Holds a gearmotor, shaft up, under a cam that has its own ball bearing. Datum: centre of the underside, z up; sizes in mm.

- Deck at z 0, with a hole for the motor. Two lugs stand on it, 8 wide in y, 5 thick, 7.5 high: outer faces at x 11.3 (centred on y -2.5) and x -11.3 (y 2.5). Each has a 1.75 screw pilot at z 4.3.
- Motor: 10 in x, 12 in y, face at z 7.6; M1.6 holes 9 apart in y; boss 4 across.
- Bearing: 12 × 21 × 5, top at z 15.8, held without play.
- Cam: underside at z 16.5; 42 N sideways at z 19.7, and 0.15 N m.
- A set screw in the shaft's coupling, at z 15.8, is reached from -y.
- Swinging levers leave a radius of 28.
- Must come out for service. The motor runs warm. 25 a year.

The bearing seat decides how this is made. A printed bore is too rough for a press fit, so the block is printed in PETG, upside down and slightly full, and the seat is then milled 0.08 mm under the bearing's 21 mm. A shoulder below carries only the outer ring. The cam's push acts 6.4 mm above the bearing's middle, which puts 42 × 6.4 = 269 N mm into the seat.

The block is 26 by 46 mm and 15.8 mm high, so it clears the cam by 0.7 mm and the levers too. A plate 2.7 mm thick between bearing and motor, slotted down to 1.4 mm under the screw heads, takes the two motor screws from above.

Pockets in the underside drop over the deck's lugs. The walls are relieved around them, so the side screws draw the block tight, and two screws free the whole drive. A groove in the top lets a key reach the set screw. The ends are cored out.

CAD program (OpenSCAD, mm):

```openscad
// Motor mount.

$fn = 96;
eps = 0.01;

PLAY = 0.15;  // a side, in a printed seat: slipped in
PUSH = 0.1;   // a side, in a printed seat: pushed in
LEAD_IN = 0.4;
SMALL_CLEAR = 2.5;
MOTOR_SCREW = [1.6, 3, 3.2, 1.3];
MOUNT_L = 46;
MOUNT_W = 26;
MOUNT_H = 15.8;
MOUNT_BEARING = 247.5;
MOUNT_TOP = 2.8;
MOUNT_SEAT = 1.4;
CORE_W = 7.5;
LOCK_SIDE = -2.5;
LOCK_Z = 4.3;
LOCK_OUT = 11.3;
LOCK_T = 5;
LOCK_W = 8;
LOCK_H = 7.5;
LOCK_RELIEF = 14;
RACE_D = 21;
RACE_H = 5;
RACE_PRESS = 0.08;
RACE_RELIEF = 0.5;
RACE_SHOULDER = 1.2;
SKIM = 0.04;  // mount and cam are printed this much full, and their bearing seats milled to size
N20_L = 12;
N20_W = 10;
N20_HOLES = 9;
SET_BEARING = MOUNT_BEARING - 90;
SET_Z = RACE_H;
SET_D = 2;

seat = MOUNT_H - RACE_H;
face = seat - RACE_RELIEF - MOTOR_SCREW[3] - MOUNT_SEAT;
bore = (RACE_D - RACE_PRESS) / 2;
play = PLAY + SKIM;
push = PUSH + SKIM;

module rounded(size, r) {
    offset(r = r) offset(delta = -r) square(size, center = true);
}

// A block that stands on z = 0, open below, centred in x and y.
module pocket(w, l, h) {
    translate([-w / 2, -l / 2, -eps]) cube([w, l, h + eps]);
}

// press seat of the 6801 bearing, with a lead-in and a shoulder for its outer ring
module race_seat() {
    translate([0, 0, seat])
        cylinder(r = bore, h = RACE_H + eps);
    translate([0, 0, MOUNT_H - LEAD_IN])
        cylinder(r1 = bore, r2 = bore + LEAD_IN + eps, h = LEAD_IN + eps);
    translate([0, 0, seat - RACE_RELIEF])
        cylinder(r = RACE_D / 2 - RACE_SHOULDER, h = RACE_H + RACE_RELIEF + eps);
}

// way for the dog's set screw and its key
module set_way() {
    d = SET_D + 0.8;
    translate([0, 0, seat + SET_Z])
        rotate([0, 0, SET_BEARING - MOUNT_BEARING])
            translate([0, -d / 2, -d / 2]) cube([MOUNT_L, d, d]);
}

// pocket and face holes of the N20 gearmotor
module motor_seat() {
    pocket(N20_W + 2 * play, N20_L + 2 * play, face);
    translate([0, 0, face + MOUNT_SEAT])
        hull()
            for (y = [-1, 1] * N20_HOLES / 2)
                translate([0, y, 0]) cylinder(d = MOTOR_SCREW[2] + 0.5, h = RACE_H);
    translate([0, 0, -eps]) cylinder(r = 2.15, h = MOUNT_H + 2 * eps);
    for (y = [-1, 1] * N20_HOLES / 2)
        translate([0, y, -eps])
            cylinder(r = MOTOR_SCREW[0] / 2 + 0.15, h = MOUNT_H + 2 * eps);
}

// pocket for a lug of the deck, relieved so that the side screw draws the wall onto it
module lock_pocket() {
    depth = LOCK_T + push + play;
    translate([LOCK_OUT + push - depth / 2, LOCK_SIDE, 0])
        pocket(depth, LOCK_W + 2 * play, LOCK_H + 0.5);
    translate([LOCK_OUT + push - 1 / 2, LOCK_SIDE, 0])
        pocket(1, LOCK_RELIEF, face + MOUNT_SEAT);
    translate([MOUNT_W / 2 + eps, LOCK_SIDE, LOCK_Z])
        rotate([0, -90, 0])
            cylinder(d = SMALL_CLEAR, h = (MOUNT_W - N20_W) / 2 + eps);
}

// cored ends
module cores() {
    for (y = [-1, 1] * (MOUNT_L - 5 - CORE_W) / 2)
        translate([0, y, -eps])
            linear_extrude(MOUNT_H - MOUNT_TOP + eps)
                rounded([MOUNT_W - 5, CORE_W], 1);
}

difference() {
    linear_extrude(MOUNT_H) rounded([MOUNT_W, MOUNT_L], 2);
    race_seat();
    set_way();
    motor_seat();
    for (turn = [0, 180])
        rotate([0, 0, turn]) lock_pocket();
    cores();
}
```
